- Last gear of a small robot car's gearbox; it turns the wheel at up to 200 rpm and 80 N mm at stall, in grease.
- Heights z are from the gearbox mid-plane along the output axis, in mm.
- Driven 2:1 by an acetal pinion: 15 teeth, module 0.5, 20 degrees, profile shift +0.15, axis 11.25 away, teeth from z 5.1 to 7.65.
- Housing: bearing bore 7.1 from z 7.8 to 10, with its thrust face at z 7.8.
- Core pin: plain 2 mm steel, ending at z 11. It joins this part to the far journal. Another gear spins on it, up to z 5.2.
- Wheel: socket 5.38 mm with flats 3.68 apart, 8 deep, floor at z 18.5. A 2 x 7 tapping screw holds it and reaches 5.5 past that floor.
- 8,000 a year, two in each car.

Wheel torque should not depend on a press fit, so gear, journal and wheel seat are one nylon moulding. Nylon also runs well against the acetal pinion.

- **Teeth.** A 2:1 ratio gives 30 teeth. A profile shift of -0.15 balances the pinion's and keeps the 11.25 mm centre distance. The face is 1.9 mm wide. At stall it carries 80 / 7.5 = 10.7 N, about 31 MPa at the root.
- **Bearing.** The journal is 7 mm, with 0.1 mm of play. A 9 mm collar stops 0.15 mm short of the thrust face, and a 4.4 mm hub keeps the same distance from the gear below.
- **Pin.** The bore is 1.9 mm, 0.1 mm tight, and grips over about 5 mm.
- **Wheel end.** It is 5.4 mm round with flats 3.7 mm apart. The 1.6 mm pilot is 6.2 mm deep for the screw's 5.5 mm, and 1.3 mm of solid nylon separates it from the pin's bore.

The part in CadQuery (millimetres):

```python
"""Output gear."""

from math import acos, cos, pi, radians, sin, tan
import cadquery as cq

LEAD_IN = 0.3  # chamfer at the mouth of a bore or seat
SHAFT_D, SHAFT_FLATS, SHAFT_L = 5.4, 3.7, 37  # TT gearmotor output shaft
JOURNAL_D = 7
JOURNAL_END = 10
COLLAR_T = 1.2
SHAFT_PILOT = 1.6
SHAFT_PILOT_L = 6.2
MODULE, PRESSURE_ANGLE, THINNING = 0.5, 20, 0.05
LARGE_TEETH = 30
SMALL_SHIFT = 0.15
DEDENDUM = 1.2
PIN_D = 2
CORE_PIN_L = 22
GEAR_HUB_D = 4.4
END_PLAY = 0.15
PLAIN_PRESS = 0.1  # the output gear on the core pin's plain end
THRUST_HIGH = 7.8
SECOND_TOP = 5.2
OUTPUT_FACE = (5.6, 7.5)


def polar(radius, angle):
    return radius * cos(angle), radius * sin(angle)


def cylinder(diameter, bottom, top):
    """A cylinder on the z axis, between two heights."""
    return cq.Workplane("XY", origin=(0, 0, bottom)).circle(diameter / 2).extrude(top - bottom)


def flatted(diameter, flats, bottom, top):
    """A cylinder with two flats, square to y."""
    slab = cq.Workplane("XY", origin=(0, 0, bottom)).rect(2 * diameter, flats).extrude(top - bottom)
    return cylinder(diameter, bottom, top).intersect(slab)


def half_tooth_angle(teeth, shift, radius):
    """Half the angle that an involute tooth takes up at this radius."""
    alpha, pitch_r = radians(PRESSURE_ANGLE), MODULE * teeth / 2
    there = acos(min(1, pitch_r * cos(alpha) / radius))
    thickness = MODULE * (pi / 2 + 2 * shift * tan(alpha)) - THINNING
    return thickness / (2 * pitch_r) + tan(alpha) - alpha - tan(there) + there


def spur(teeth, shift, z, addendum=1.0, dedendum=DEDENDUM):
    """An involute gear's outline at height z, with a tooth on +x."""
    pitch_r = MODULE * teeth / 2
    root, tip = pitch_r - MODULE * (dedendum - shift), pitch_r + MODULE * (addendum + shift)
    foot = pitch_r * cos(radians(PRESSURE_ANGLE))  # radial flanks from here down to the root
    middle = (foot + tip) / 2
    at_foot, at_middle, at_tip = [half_tooth_angle(teeth, shift, r) for r in (foot, middle, tip)]
    pitch = 2 * pi / teeth
    outline = cq.Workplane("XY", origin=(0, 0, z)).moveTo(*polar(root, -at_foot))
    for i in range(teeth):
        a = i * pitch
        outline = (
            outline.lineTo(*polar(foot, a - at_foot))
            .threePointArc(polar(middle, a - at_middle), polar(tip, a - at_tip))
            .lineTo(*polar(tip, a + at_tip))
            .threePointArc(polar(middle, a + at_middle), polar(foot, a + at_foot))
            .lineTo(*polar(root, a + at_foot))
            .threePointArc(polar(root, a + pitch / 2), polar(root, a + pitch - at_foot))
        )
    return outline.close()


def shaft_end(start):
    """Collar, journal and flatted end of the output shaft, from start to +z."""
    collar = THRUST_HIGH - END_PLAY
    journal = cylinder(JOURNAL_D, start, JOURNAL_END + LEAD_IN).faces(">Z").edges().chamfer(LEAD_IN)
    shaft = flatted(SHAFT_D, SHAFT_FLATS, JOURNAL_END, SHAFT_L / 2).faces(">Z").edges().chamfer(LEAD_IN)
    return (
        journal.union(cylinder(JOURNAL_D + 2, collar - COLLAR_T, collar))
        .union(shaft)
        .cut(cylinder(SHAFT_PILOT, SHAFT_L / 2 - SHAFT_PILOT_L, SHAFT_L / 2))
    )


low, high = OUTPUT_FACE
gear = (
    shaft_end(low)
    .union(spur(LARGE_TEETH, -SMALL_SHIFT, low).extrude(high - low))
    .union(cylinder(GEAR_HUB_D, SECOND_TOP + END_PLAY, low))
    .cut(cylinder(PIN_D - PLAIN_PRESS, 0, CORE_PIN_L / 2))
    .faces("<Z")
    .edges(cq.selectors.RadiusNthSelector(0))
    .chamfer(LEAD_IN)
)

result = gear
```
